Every joint drive of our robot arm ends in this part, which hands the torque to the next link. One design must serve all seven drives, 14,000 pieces a year. Zero is its front face; measure backward.

- Link: six M3 screws, evenly spaced, and up to three 4 mm dowels, 120° apart and each midway between two screws, all on a 13.5 mm radius.
- Fixed retainer: 37 mm bore, from 1 to 6 mm.
- Crossed-roller bearing: 30 mm bore, from 6 to 11 mm. Its inner ring must be clamped against the gear carrier.
- Gear carrier: enters the bearing from behind up to 9.5 mm, with three M3 screws, evenly spaced on an 8 mm radius. In the large drives three 6 mm pins on an 11.4 mm radius, each midway between two of these screws, stand 3.6 mm out of it.
- An encoder ring, 33 mm inside, 36 outside and 4 wide, turns with the part inside the retainer.

Torque peaks at 41.6 N m in the large drives and 7.3 N m in the small ones.

Dowels and pins press hard on small holes, so I choose 7075-T6, turned from bar and then drilled, reamed and tapped from both sides.

The part steps down toward the back. A 36 mm rim fills the retainer's bore with 0.5 mm a side. Behind it a 33 mm seat takes the encoder ring, and its shoulder presses on the bearing's inner ring. A 30 mm spigot centres the bearing. It ends at 9.3 mm, 0.2 mm short of the carrier, so the three carrier screws clamp the ring and not the two parts on each other.

At peak torque each of three dowels takes 41.6 / 3 / 0.0135 = 1.03 kN. Even a dowel only 3.3 mm deep then bears 78 MPa. The gear pins enter 6.02 mm holes, 3.8 mm deep, and bring 1.22 kN each, about 60 MPa. So the screws needn't carry shear there. In the small drives these holes stay empty, and friction on the clamped ring must carry the 7.3 N m.

The link's M3 threads reach out to 13.5 + 1.5 = 15 mm, the spigot's own radius. At 6.3 mm deep they would break into the bearing's seat over their last 0.3 mm, so they stop at 5.8 mm, as the screws enter 5.5 mm at most. Their drilled holes go on to 6.6 mm, and would leave a full 30 mm spigot a wall of only 0.25 mm, which can bulge. So I turn the spigot down to 29.8 mm from 6 to 7.2 mm. The wall is then thinner still, 0.15 mm at most, but what rises on it has 0.1 mm of room before it touches the ring. Behind this length 1.8 mm of full spigot, up to its chamfer, centres the bearing.

The part in CadQuery (millimetres):

```python
"""Output flange. Its front face lies at z = 0, and its back at z = -9.3."""

from math import radians, tan
import cadquery as cq

SLIP = 0.02  # off the radius of the rim and of the encoder ring's seat
CLAMP_GAP = 0.2  # stays open under retainer and flange, so that their screws clamp the output bearing's rings at any width
EDGE = 0.3
PITCH = {2: 0.4, 2.5: 0.45, 3: 0.5, 4: 0.7, 12: 1}  # ISO metric
DOWEL = 4
PIN_PLAY = 0.02
OUTPUT_BEARING = (30, 41, 5)  # crossed rollers
RETAINER_THICK = 5
FLANGE_R, FLANGE_PROUD, FLANGE_HOLE_R = 18, 1, 13.5
RACE_SHOULDER_R = 16.5
SEAT_RELIEF = (0.1, 1.2)  # off the spigot's radius, and along it: keeps the bearing's ring clear of the thin wall round the link's drilled holes
CARRIER_SPIGOT, CARRIER_SCREW_R, CARRIER_CLOCK = 1.5, 8, 60
SCALE_BAND = 4

# The second planetary stage, in the large drives; its planets run on needle bearings HK 0609
SECOND_MODULE, SECOND_SUN, SECOND_PLANET = 0.4, 24, 33
SECOND_BORE = 6
SECOND_ORBIT = SECOND_MODULE * (SECOND_SUN + SECOND_PLANET) / 2


def turned(points):
    """Revolves (radius, z) corners about Z."""
    return cq.Workplane("XZ").polyline(points).close().revolve(360, (0, 0), (0, 1))


def plain(d, depth):
    """A blind drilled hole, down from z = 0."""
    r = d / 2
    return turned([(0, -depth - r * tan(radians(31))), (r, -depth), (r, 0), (0, 0)])


def tapped(size, thread, spare=4):
    """Spare: the pitches that are drilled beyond a blind thread."""
    r = (size - PITCH[size]) / 2
    depth = thread + spare * PITCH[size]
    return turned([(0, -depth - r * tan(radians(31))), (r, -depth), (r, -thread), (size / 2, -thread), (size / 2, 0), (0, 0)])


def around(hole, r, count, start=0):
    return cq.Workplane("XY").polarArray(r, start, 360, count).eachpoint(lambda loc: hole.val().moved(loc))


def from_back(hole):
    return hole.rotate((0, 0, 0), (1, 0, 0), 180).translate((0, 0, FLANGE_BACK))


RACE_R, FLANGE_SEAT = OUTPUT_BEARING[0] / 2, -FLANGE_PROUD - RETAINER_THICK
FLANGE_BACK = FLANGE_SEAT - OUTPUT_BEARING[2] + CARRIER_SPIGOT + CLAMP_GAP
BAND_TOP = FLANGE_SEAT + SCALE_BAND + CLAMP_GAP

flange = (
    cq.Workplane("XZ")
    .moveTo(0, FLANGE_BACK)
    .lineTo(RACE_R - EDGE, FLANGE_BACK)
    .line(EDGE, EDGE)
    .lineTo(RACE_R, FLANGE_SEAT - SEAT_RELIEF[1])
    .lineTo(RACE_R - SEAT_RELIEF[0], FLANGE_SEAT - SEAT_RELIEF[1])
    .lineTo(RACE_R - SEAT_RELIEF[0], FLANGE_SEAT)
    .lineTo(RACE_SHOULDER_R - SLIP - 0.2, FLANGE_SEAT)
    .line(0.2, 0.2)
    .lineTo(RACE_SHOULDER_R - SLIP, BAND_TOP)
    .lineTo(FLANGE_R - SLIP, BAND_TOP)
    .lineTo(FLANGE_R - SLIP, -0.2)
    .line(-0.2, 0.2)
    .lineTo(0, 0)
    .close()
    .revolve(360, (0, 0), (0, 1))
)

flange = (
    flange
    .cut(around(tapped(3, 5.8, spare=1.6), FLANGE_HOLE_R, 6, 30))
    .cut(around(plain(DOWEL, 4.5), FLANGE_HOLE_R, 3))
    .cut(around(from_back(tapped(3, 7.2, spare=1.6)), CARRIER_SCREW_R, 3, 60 + CARRIER_CLOCK))
    .cut(around(from_back(plain(SECOND_BORE + PIN_PLAY, 3.8)), SECOND_ORBIT, 3, CARRIER_CLOCK))
)

result = flange
```
